Housing for a monorail trolley's worm and spur drive. Origin: wheel centre; x along the track, y up, z along the output shaft.

- Trolley face at z = 78: pilot bore 86, four M8 screws on a 76 mm square.
- Output shaft: bearing 68 x 19 and seal 68 x 8, between z = 40 and 70; 8 kN radial.
- Countershaft at x = -66: bearing 35 x 11, from z = 91.
- Worm along x at y = -42, z = 177: bearings 47 x 12 and 24 x 6; outside them a seal 47 x 7 and a sealing cap 24 x 7, as both bores lie below the oil level.
- Motor face at x = -160: spigot 110, four M8 on a 130 circle.
- Separate cover, gasket face at z = 207.5.
- Clutch shafts from above: 24 mm at x = -42, z = 136; 10 mm at x = 40, z = 142.5.
- Trolley plates stand at x = ±120 to ±140; the motor's neck may be 78 mm thick there.
- 0.7 l of oil; 120 a year.

Bores on three axes must stay true to each other, so one stiff body holds them all and only the cover comes off. Grey iron casts well, damps noise and seats bearings without liners. At 120 a year a sand pattern pays; milling each case from solid would waste most of the block.

The outside drafts by 1.2° both ways from the worm's axis, where the mould parts. One core forms the room, which opens towards the cover. Lower and motor-side walls are 8 to 10 mm; the end wall with the tail bearing is 15.

The floor is 24 thick, so the 20 mm deep mounting holes stay blind and can't leak. A turned nose fits the trolley's pilot bore and puts the output bearing close to the wheel. A 60 mm neck passes the trolley plate, and the motor flange spreads beyond it.

The tail bearing's bore goes right through, so the bearing enters from outside. Two dowel holes locate the cover.

The model, in build123d:

```python
"""Gear case. z runs along the output shaft from the middle of the wheel, x along the rail, y up.

Places named _X, _Y and _Z count along the trolley's axes, which are z, x and y here.
"""

from collections import namedtuple
from math import cos, radians, sin
from build123d import *

Turned = namedtuple("Turned", "outside bore grooves bore_grooves edge", defaults=((), (), (), 0.5))
Tapped = namedtuple("Tapped", "d thread drilled")
TAP_DRILL = {3: 2.5, 4: 3.3, 5: 4.2, 6: 5, 8: 6.8, 10: 8.5, 12: 10.2}
RUN = 0.05
CUP_SEAT = 0.02


def corners(x, y, about=(0, 0)):
    return [(about[0] + i * x, about[1] + j * y) for i, j in ((-1, -1), (1, -1), (1, 1), (-1, 1))]


def polar(r, angle, about=(0, 0)):
    return (about[0] + r * cos(radians(angle)), about[1] + r * sin(radians(angle)))


def circle_of(count, d, start=0, about=(0, 0)):
    return [polar(d / 2, start + k * 360 / count, about) for k in range(count)]


MOUNT_X, PILOT_D, MOUNT_SCREWS = 78, 86, corners(38, 38)  # the trolley's face for the gearbox
NOSE_X = 40
SPUR_M = 2
PINION_Z = 24
GEAR_Z = 42
COUNTER_Y = -SPUR_M * (PINION_Z + GEAR_Z) / 2
WORM_X = 177
WORM_Z = -42
MOTOR_Y = -160
FLOOR_X = 102
COVER_X = 208
GASKET_T = 0.5
RIM_X = COVER_X - GASKET_T
CASE_OUTSIDE, CASE_ROOM, DRAFT = (-114, 68, -73, 66, 10), (-105, 53, -64, 52, 26), 1.2  # x from, to, y from, to, corner
CASE_STOCK = 4
ROOM_FILLET = 4
TOP_HOLE_DEPTH = 28
PAD_X, PAD_H = 115, 4  # the machined pad on top
NECK_D, MOTOR_FLANGE_D, MOTOR_FLANGE_T, MOTOR_FLANGE_CONE, MOTOR_SPIGOT = 60, 160, 11, 8, 110  # IEC 71 B5
MOTOR_SCREWS = circle_of(4, 130, 45)
WORM_BORES = [(MOTOR_SPIGOT, 4), (47 - CUP_SEAT, 32), (40, 36), (32, 75)]  # diameter, depth from the motor flange
TAIL_BORE = (24, 28)
TAIL_LEAD_IN = 1.5
WORM_RING_GROOVE = (18.15, 1.85, 49.5)  # DIN 472
NOSE_BORES = [(68 - CUP_SEAT, 30), (60, 64)]  # seal and bearing 32008
CASE_NOSE = Turned([(PILOT_D - RUN, MOUNT_X - NOSE_X)], NOSE_BORES, edge=1)
COUNTER_BORES = [(35, 11), (26, 12)]  # bearing 6202; it slides in, so the cover comes off by hand
COVER_SCREWS, COVER_DOWELS = [(-103, -64), (57, -64), (57, 55), (-103, 55)], [(-70, 59), (60, -10)]
CASE_TAP = Tapped(8, 17, 20)
DOWEL_D = 6
DOWEL_DEPTH = 12
PLUG_D = 10
FILLER_AT = (190, 10)
DRAIN_AT = (15, 195)
DRAIN_SEAT = (18, -71)
OIL_LEVEL = -10
GLASS_D = 16
GLASS_SEAT = (26, 65.5)
PORT_DEPTH = 18
GLASS_AT = (OIL_LEVEL, 140)
CASE_TOP = CASE_OUTSIDE[3]
YOKE_X = 136.5
YOKE_T = 12
PIVOT_AT = (YOKE_X + YOKE_T / 2, 40)
PIVOT_SEAT_D = 10
CAM_AT = (136, -42)
CAM_D = 24
CAM_SWING = 200
LEVER_ANGLE = 80
KEEPER_SCREWS = [polar(28, a) for a in (LEVER_ANGLE - 30, LEVER_ANGLE + CAM_SWING + 30)]
KEEPER_TAP = Tapped(6, 9.5, 11.5)
DOWN = (Align.CENTER, Align.CENTER, Align.MAX)
FACING = {"+z": ((1, 0, 0), (0, 0, 1)), "-z": ((1, 0, 0), (0, 0, -1)), "+x": ((0, 1, 0), (1, 0, 0)),
          "-x": ((0, 1, 0), (-1, 0, 0)), "+y": ((1, 0, 0), (0, 1, 0)), "-y": ((1, 0, 0), (0, -1, 0))}


def at(x=0, y=0, z=0, way="+z", turn=0):
    """The place whose own z axis points that way, turned about it."""
    return Location(Plane((x, y, z), *FACING[way])) * Rot(0, 0, turn)


def span_outline(x0, x1, y0, y1, r, z=0):
    with BuildSketch(Plane.XY.offset(z)) as outline:
        with Locations(((x0 + x1) / 2, (y0 + y1) / 2)):
            RectangleRounded(x1 - x0, y1 - y0, r)
    return outline.sketch


def holes(spots, d, depth=None, face=Location()):
    """Cuts holes into that face: right through, or flat-bottomed."""
    with Locations(*[face * Pos(*spot) for spot in spots]):
        if depth:
            Cylinder(d / 2, depth, align=DOWN, mode=Mode.SUBTRACT)
        else:
            Hole(d / 2)


def tapped(spots, tap, face):
    holes(spots, tap.d, tap.thread, face)
    holes(spots, TAP_DRILL[tap.d], tap.drilled, face)


def lead_in(spot, d, face, size=0.5):
    with Locations(face * Pos(*spot)):
        Cone(d / 2, d / 2 + size, size, align=DOWN, mode=Mode.SUBTRACT)


CENTRE = [(0, 0)]
MOTOR_FACE = at(MOTOR_Y, WORM_Z, WORM_X, "-x")
TOP_FACE = Location(Plane((0, CASE_TOP, 0), (0, 0, 1), (0, 1, 0)))
TAIL_FACE = at(CASE_OUTSIDE[1], WORM_Z, WORM_X, "+x")
GLASS_FACE, DRAIN_FACE = at(GLASS_SEAT[1], *GLASS_AT, "+x"), at(DRAIN_AT[0], DRAIN_SEAT[1], DRAIN_AT[1], "-y")


def bell_section(stock=0):
    """The neck and motor flange of the gear case, to be turned about the worm's axis."""
    rim, neck, back = MOTOR_FLANGE_D / 2, NECK_D / 2, MOTOR_FLANGE_T + MOTOR_FLANGE_CONE
    end = CASE_ROOM[0] + 10 - MOTOR_Y
    with BuildSketch(Plane((MOTOR_Y, WORM_Z, WORM_X))) as section:
        Polygon((-stock, 0), (end, 0), (end, neck), (back, neck), (MOTOR_FLANGE_T, rim), (-stock, rim), align=None)
        fillet(section.vertices().sort_by_distance((back, neck, 0))[0], 5)
    return section.sketch


def case_casting(top, rim, mount, stock=0):
    """Adds the solid body of the gear case; it is parted on the worm's axis, with draft both ways."""
    parting = span_outline(*CASE_OUTSIDE[:3], top, CASE_OUTSIDE[4], z=WORM_X)
    extrude(parting, rim - WORM_X, taper=DRAFT)
    extrude(parting, PAD_X - WORM_X, taper=DRAFT)
    extrude(span_outline(*CASE_OUTSIDE[:3], CASE_TOP - PAD_H, CASE_OUTSIDE[4], z=WORM_X), mount - WORM_X, taper=DRAFT)
    revolve(bell_section(stock), Axis((0, WORM_Z, WORM_X), (1, 0, 0)))


nose, rim, floor = at(z=NOSE_X, way="-z"), at(z=RIM_X), at(z=FLOOR_X)
with BuildPart() as case:
    case_casting(CASE_TOP + CASE_STOCK, RIM_X, MOUNT_X)
    split(bisect_by=Plane.XZ.offset(-CASE_TOP))
    with BuildSketch(Plane.XY.offset(NOSE_X)):
        Circle((PILOT_D - RUN) / 2)
    extrude(amount=MOUNT_X - NOSE_X)
    chamfer(case.edges().group_by(Axis.Z)[0], CASE_NOSE.edge)
    extrude(span_outline(*CASE_ROOM, z=RIM_X), FLOOR_X - RIM_X, taper=DRAFT, mode=Mode.SUBTRACT)
    fillet(case.edges().filter_by_position(Axis.Z, FLOOR_X - 0.1, FLOOR_X + 0.1), ROOM_FILLET)
    for spot, bores, face in (((0, 0), NOSE_BORES, nose), ((COUNTER_Y, 0), COUNTER_BORES, floor), ((0, 0), WORM_BORES, MOTOR_FACE)):
        for d, depth in bores:
            holes([spot], d, depth, face)
    for (d, _), depth in zip(NOSE_BORES, (0, NOSE_BORES[0][1])):
        lead_in((0, 0), d, nose * at(z=-depth), CASE_NOSE.edge)
    lead_in((0, 0), WORM_BORES[1][0], MOTOR_FACE * at(z=-WORM_BORES[0][1]))
    lead_in((0, 0), MOTOR_SPIGOT, MOTOR_FACE)
    lead_in((COUNTER_Y, 0), COUNTER_BORES[0][0], floor, 1)
    holes(CENTRE, *TAIL_BORE, TAIL_FACE)
    lead_in((0, 0), TAIL_BORE[0], TAIL_FACE * at(z=1), TAIL_LEAD_IN + 1)
    for face, d, seat in ((GLASS_FACE, GLASS_D, GLASS_SEAT[0]), (DRAIN_FACE, PLUG_D, DRAIN_SEAT[0])):
        holes(CENTRE, seat, CASE_STOCK, face * at(z=CASE_STOCK))
        holes(CENTRE, d, PORT_DEPTH, face)
    holes(CENTRE, WORM_RING_GROOVE[2], WORM_RING_GROOVE[1], MOTOR_FACE * at(z=-WORM_RING_GROOVE[0]))
    holes(MOTOR_SCREWS, 8, MOTOR_FLANGE_T + MOTOR_FLANGE_CONE, MOTOR_FACE)
    tapped(MOUNT_SCREWS, CASE_TAP, at(z=MOUNT_X, way="-z"))
    tapped(COVER_SCREWS, CASE_TAP, rim)
    holes(COVER_DOWELS, DOWEL_D, DOWEL_DEPTH, rim)
    holes(COVER_DOWELS, DOWEL_D - 0.2, DOWEL_DEPTH + 2, rim)
    for spot, d in ((CAM_AT, CAM_D), (PIVOT_AT, PIVOT_SEAT_D), (FILLER_AT, PLUG_D)):
        holes([spot], d, TOP_HOLE_DEPTH, TOP_FACE)
    lead_in(CAM_AT, CAM_D, TOP_FACE, 1)
    tapped(KEEPER_SCREWS, KEEPER_TAP, TOP_FACE * at(*CAM_AT))

result = case.part
```
